This piece carries the copper of a 440 V, 125 A distribution block and holds it on an upright TH35 rail. Datum: lower left back corner; x across, y up, z forward.

- Four bars, 3 x 12 mm on edge, backs at z = 6, centred at x = 7, 18.75, 24.35 and 29.95.
- Insulating skirts hang down to z = 12 at x = 20.45 to 21.4 and 27.3 to 28.25.
- Rail: 35 mm wide, lips 1 mm thick, front face at z = 3. Sliding latches 19.6 mm wide hold its right lip at y = 15 and 345.5, guided by keepers welded to the back of the floor. The panel's end brackets keep the block from sliding down the rail.
- 21 housings at 13 mm pitch from y = 6 to 279 seat at z = 20. Their right barbs, 4 mm wide, catch at z = 12.3, 0.6 mm into the wall. Each may pull forward with 100 N. Their left barbs, 2.8 mm wide, catch at the same height under a middle wall at x = 12 to 13.1.
- Two neutral housings, 136.5 mm long each, form the left side from y = 6 to 279. Their skirts snap over barbs on the base, their inner hooks catch under the same middle wall, and their blue buttons stop at z = 26.8.
- A head cover closes the block above y = 279. It hooks into the left wall at y = 295.5 and 401 and into the right wall at y = 339 and 401. Its partition stands in a groove at x = 17.5, and its cradle passes the push of the key on the cable screws to the base at y = 393.
- A fault pushes neighbouring bars apart with 3.6 N/mm.
- Height up to 450 mm, width up to 45 mm.
- 30,000 a year, indoors, flame-retardant.

The bars need insulation and side support along their length, and the housings snap on, so one long moulded trough suits. Glass-filled PA6 gives stiff ribs and a high tracking index.

The phase bars are 2.6 mm apart. A rib 1.05 mm thick fits there beside the 0.95 mm skirt, with 0.2 mm gaps. It rises to z = 17.9, so the two overlap by 5.9 mm and lengthen the path between poles. Tapered tops lead the bars in.

The floor is 1.5 mm thick. Behind it, five fixed lips reach 1.6 mm under the rail's left edge, and five shoulders opposite take side pushes, which spares the latches. The recess is 35.3 mm wide. Openings in the floor above the lips let the mould's core form their upper faces, so no slide has to enter there.

Windows 4.8 mm wide in the right wall take the 4 mm barbs. Slides form them, and the channels have 0.6 degrees of draft.

The part in CadQuery (millimetres):

```python
"""Base. The long trough that carries the bars, with the rail foot on its back."""

import math
import cadquery as cq

LENGTH, WIDTH, FRONT = 408, 37, 53
DRAFT, WALL, RIB, PLAY = 0.6, 1.5, 1.2, 0.1
FLOOR = (4.5, 6)
BAR_T, BAR_Z = 3, (6, 18)  # 36 mm2 on edge
LINER_T = 0.8
DECK = BAR_Z[1] + LINER_T
SEAM = DECK + RIB
FOOT, FOOT_R, TOP_CHAMFER = 6, 4, (6, 10)
FOOT_POCKET = (13.5, 14.3)
PITCH = 13
PHASE_WAYS = 21
N_PITCH = 22.2
N_WAYS = 6
N_FIRST = 7.3
MODULE = PHASE_WAYS * PITCH / 2
HEAD = FOOT + 2 * MODULE
MODULES_Y = [FOOT, FOOT + MODULE]
N_CELLS = [N_FIRST + i * N_PITCH for i in range(N_WAYS)]
N_Y = [m + y for m in MODULES_Y for y in N_CELLS][::-1]
PHASE_Y = [HEAD - (i + 0.5) * PITCH for i in range(PHASE_WAYS)]
BUTTON_Z = (32.8, FRONT - RIB)
STROKE = 6
KERB_TOP = BUTTON_Z[0] - STROKE
POST_Y = (5.5, 13)
HOOK_T = 1
BARB_W = 4
BARB_LAND = 0.5
WINDOW_W, WINDOW_Z, INSET = 4.8, (9, 12.5), RIB + PLAY
N_HOOKS, COVER_HOOKS = (5, 47.5, 69.7, 91.9, 114.1), (295.5, 401)
N_INNER_HOOKS, INNER_BARB_W = [k * PITCH for k in (0.75, 3.75, 5.75, 9.25)], 2.8  # beside the phase housings' barbs
COVER_RIGHT_HOOKS = (339, COVER_HOOKS[1])
MIDDLE_WALL, LOW_WALL = (12, PITCH + PLAY), 16  # low, so that the hooks bend only under the contacts
INNER_WALL = (1, 2.3)
GUSSET_Z = 14
FENCE_X, FENCE_Z = (WIDTH + 2 * PLAY, WIDTH + RIB), (LOW_WALL - RIB, 24)  # outside the phase housings and the cover
POLE_PITCH = 16
TIER_X = (20, 17.5)
ETCH = 0.4
SIDE_WINDOW = ((343, 355), (7, 16))
SIDE_FLUTES = [((307, 328), (10, 15)), ((282, 297), (2.5, 6))]
PARTITION_T = 2.2
GROOVE_Y = (358, 386.2)
GROOVE_TOP = 8.2
SADDLE_Y = 393
SADDLE_TOP = 9.5
SLIT = 1
END_WALL_Y, END_WALL_TOP, ENTRY_L, ENTRY_ANGLE = (403.5, 405), 17.1, 2.6, 15
TAIL_W = 12
BAR_PITCH, MIDDLE_BAR = 5.6, 24.35
BAR_X = {"N": 7, "L1": MIDDLE_BAR, "L2": MIDDLE_BAR - BAR_PITCH, "L3": MIDDLE_BAR + BAR_PITCH}
JOGGLE_Y = 293
CHANNEL = BAR_T / 2 + 2 * PLAY
RIB_T = 1.05
RIB_LEAD = (0.8, 10)
RIBS_END = 361
BARRIER_Y = (FOOT + 2 * PLAY, JOGGLE_Y - 1)
TONGUE_TOP = 19.1
NOTCHES_Y, NOTCH_W = (15, 130.5, 229, 345.5), 20
RECESS_X, SEAT_Z, LIP_T, LIP_REACH = (INNER_WALL[1], 37.6), 3, 1.7, 1.6
LIPS_Y, LIP_W, SEATS_X = (33.5, 100, 192, 259, 325), 12, ((5.2, 6), (WIDTH - WALL, WIDTH))
LATCHES_Y = NOTCHES_Y[::3]
EAR_X = (14, 16)
LATCH_TRAVEL = 3.2
KEEPER_X = (11.5, 31.8)
KEEPER_RIM = (10, 11.5)
RIM_X = (EAR_X[1] + LATCH_TRAVEL, KEEPER_X[1])


def about(middle, size):
    return middle - size / 2, middle + size / 2


def grown(span, by):
    return span[0] - by, span[1] + by


def prism(x, y, z, draft=0):
    """A block over three spans; its draft narrows it from the start of the z span to the end."""
    start, end = z
    plane = cq.Plane((sum(x) / 2, sum(y) / 2, start), (1, 0, 0), (0, 0, math.copysign(1, end - start)))
    return cq.Workplane(plane).rect(abs(x[1] - x[0]), abs(y[1] - y[0])).extrude(abs(end - start), taper=draft)


def copies(tool, ys):
    """The tool, repeated along the base"""
    places = cq.Workplane().pushPoints([(0, y) for y in ys])
    return cq.Workplane().union(places.eachpoint(lambda loc: tool.val().moved(loc)))


def side_openings():
    """The hooks' windows in both walls of the base; the large window and the flutes in its left wall."""
    window = prism((0, WALL), about(0, WINDOW_W), WINDOW_Z)
    openings = (
        prism((0, WALL), *SIDE_WINDOW)
        .union(copies(window, COVER_HOOKS))
        .union(copies(window.translate((WIDTH - WALL, 0, 0)), PHASE_Y + [*COVER_RIGHT_HOOKS]))
    )
    for flute in SIDE_FLUTES:
        openings = openings.union(prism((0, ETCH), *flute))
    return openings


def floor_openings():
    """Arches under the middle wall for the inner hooks, and the openings over the rail lips"""
    arch = prism(grown(MIDDLE_WALL, 3 * PLAY), about(0, INNER_BARB_W + WINDOW_W - BARB_W), (FLOOR[0], WINDOW_Z[1]), DRAFT)
    over_lip = prism((RECESS_X[0], RECESS_X[0] + LIP_REACH), about(0, LIP_W), FLOOR)
    arches = copies(arch, PHASE_Y + [m + y for m in MODULES_Y for y in N_INNER_HOOKS])
    return arches.union(copies(over_lip, LIPS_Y))


def top_chamfer():
    return (
        cq.Workplane("YZ")
        .polyline([(LENGTH - TOP_CHAMFER[0], 0), (LENGTH, 0), (LENGTH, TOP_CHAMFER[1])])
        .close()
        .extrude(WIDTH)
    )


def rail_foot():
    """The rail lies on two seats, between a wall with fixed lips and five fixed shoulders."""
    wall = RECESS_X[1]
    foot = prism((0, RECESS_X[0]), (0, LENGTH), (0, FLOOR[0]))
    for x in SEATS_X:
        foot = foot.union(prism(x, (0, LENGTH), (SEAT_Z, FLOOR[0])))
    lip = prism((RECESS_X[0], RECESS_X[0] + LIP_REACH), about(0, LIP_W), (0, LIP_T))
    shoulder = (
        cq.Workplane("XZ")
        .polyline([(WIDTH, FLOOR[1]), (WIDTH, SEAT_Z), (wall, SEAT_Z), (wall, WALL / 2),
                   (wall + WALL / 2, 0), (wall + WALL, 0), (wall + WALL, FLOOR[1])])
        .close()
        .extrude(LIP_W / 2, both=True)
    )
    notch = prism((0, WIDTH), about(0, NOTCH_W), (0, FLOOR[0]))
    return foot.union(copies(lip, LIPS_Y)).union(copies(shoulder, LIPS_Y)).cut(copies(notch, NOTCHES_Y))


def channel_ribs():
    """A rib with a lead-in on each side of each bar"""
    low = BAR_Z[1] - PLAY
    ribs = cq.Workplane()
    for name, side, end, top in [("N", -1, RIBS_END, SEAM), ("N", 1, RIBS_END, SEAM), ("L1", -1, RIBS_END, low), ("L1", 1, RIBS_END, low),
                                 ("L2", -1, BARRIER_Y[1], low), ("L3", 1, RIBS_END, TONGUE_TOP)]:
        x, y, knee = about(BAR_X[name] + side * (CHANNEL + RIB_T / 2), RIB_T), (FOOT - 1, end), top - RIB_LEAD[0]
        lean = (knee - FLOOR[1]) * math.tan(math.radians(DRAFT))
        ribs = ribs.union(prism(x, y, (FLOOR[1], knee), DRAFT))
        ribs = ribs.union(prism(grown(x, -lean), grown(y, -lean), (knee, top), RIB_LEAD[1]))
    return ribs


def neutral_walls():
    """The barbed wall inside the neutral housings, the middle wall and its posts; their tops stop the blue buttons"""
    post, catch = (PITCH - INNER_WALL[1], PITCH - INNER_WALL[0]), WINDOW_Z[0] + 2 * PLAY
    inner_wall = prism(INNER_WALL, grown((0, MODULE), -WALL), (FLOOR[1], KERB_TOP), DRAFT)
    barb = (
        cq.Workplane("XZ")
        .polyline([(RIB, WINDOW_Z[1]), (2 * PLAY, catch + BARB_LAND), (2 * PLAY, catch), (RIB, catch)])
        .close()
        .extrude(BARB_W / 2, both=True)
    )
    return (
        prism(INNER_WALL, (FOOT - 1, HEAD + 1), (FLOOR[1], GUSSET_Z - 3 * PLAY), DRAFT)
        .union(copies(inner_wall, MODULES_Y))
        .union(copies(barb, [m + y for m in MODULES_Y for y in N_HOOKS]))
        .union(prism(MIDDLE_WALL, (FOOT - 1, HEAD), (FLOOR[1], LOW_WALL), DRAFT))
        .union(copies(prism(post, POST_Y, (FLOOR[1], KERB_TOP), DRAFT), N_Y))
        .union(copies(prism((post[0], MIDDLE_WALL[1]), POST_Y, (FLOOR[1], LOW_WALL), DRAFT), N_Y))
    )


base = (
    cq.Workplane("YZ")  # foot
    .polyline([(0, FLOOR[0]), (FOOT + PLAY, FLOOR[0]), (FOOT - ETCH, FRONT), (0, FRONT)])
    .close()
    .extrude(WIDTH)
    .union(prism((0, WIDTH), (0, LENGTH), (FLOOR[0], SEAM)))
    .cut(prism((RIB, WIDTH - RIB), (FOOT, LENGTH + 1), (SEAM, FLOOR[1]), DRAFT))
    .cut(prism((-1, 2 * RIB), (FOOT, HEAD), (SEAM, FLOOR[1]), DRAFT))  # the neutral housings form this side
    .union(prism((WIDTH - 1, FENCE_X[1]), (FOOT_R, LENGTH), FENCE_Z))
)
for end, sill in ((HEAD, LOW_WALL), (LENGTH + 1, SEAM)):
    base = base.cut(prism((WIDTH - 2 * RIB, FENCE_X[0]), (FOOT, end), (FENCE_Z[1], sill), DRAFT))

foot_pockets = (
    cq.Workplane("ZX", origin=(WIDTH / 2, 0, (FLOOR[0] + FRONT) / 2))
    .rarray(FOOT_POCKET[1] + WALL, FOOT_POCKET[0] + WALL, 3, 2)
    .rect(FOOT_POCKET[1], FOOT_POCKET[0])
    .extrude(FOOT - WALL - ETCH, taper=DRAFT)
)
base = base.cut(foot_pockets)

for x, side in ((RIB, 1), (WIDTH - RIB, -1)):  # lead-ins for the cover's top hooks
    entry = prism((0, side * WALL), (-ENTRY_L, 2 * ENTRY_L), (SEAM, FLOOR[1]), DRAFT)
    base = base.cut(entry.rotate((0, 0, 0), (0, 0, 1), side * ENTRY_ANGLE).translate((x, LENGTH - ENTRY_L, 0)))

for side in (-1, 1):  # groove for the cover's partition
    groove_x = (TIER_X[1] + side * PARTITION_T / 2, TIER_X[1] + side * ((POLE_PITCH - TAIL_W) / 2 - PLAY))
    base = base.union(prism(groove_x, GROOVE_Y, (FLOOR[1], GROOVE_TOP)))

rim = prism(RIM_X, about(0, WALL), (FLOOR[0], FLOOR[0] + ETCH))
base = (
    base
    .union(prism((0, WIDTH), about(SADDLE_Y, WALL), (FLOOR[1], SADDLE_TOP)))  # takes the key's push from the cover's cradle
    .union(prism(grown((0, WIDTH), -INSET - HOOK_T - SLIT), END_WALL_Y, (FLOOR[1], END_WALL_TOP), DRAFT))
    .union(neutral_walls())
    .union(channel_ribs())
    .union(rail_foot())
    .cut(copies(rim, [y + side * sum(KEEPER_RIM) / 2 for y in LATCHES_Y for side in (-1, 1)]))
    .cut(floor_openings())
    .cut(side_openings())
    .cut(top_chamfer())
)

# the foot's round corners
arc_middle = FOOT_R * (1 - math.sqrt(0.5))
corner = (
    cq.Workplane()
    .moveTo(0, FOOT_R)
    .lineTo(0, 0)
    .lineTo(FOOT_R, 0)
    .threePointArc((arc_middle, arc_middle), (0, FOOT_R))
    .close()
    .extrude(FRONT)
)
base = base.cut(corner).cut(corner.mirror("YZ", (WIDTH / 2, 0, 0)))

result = base
```
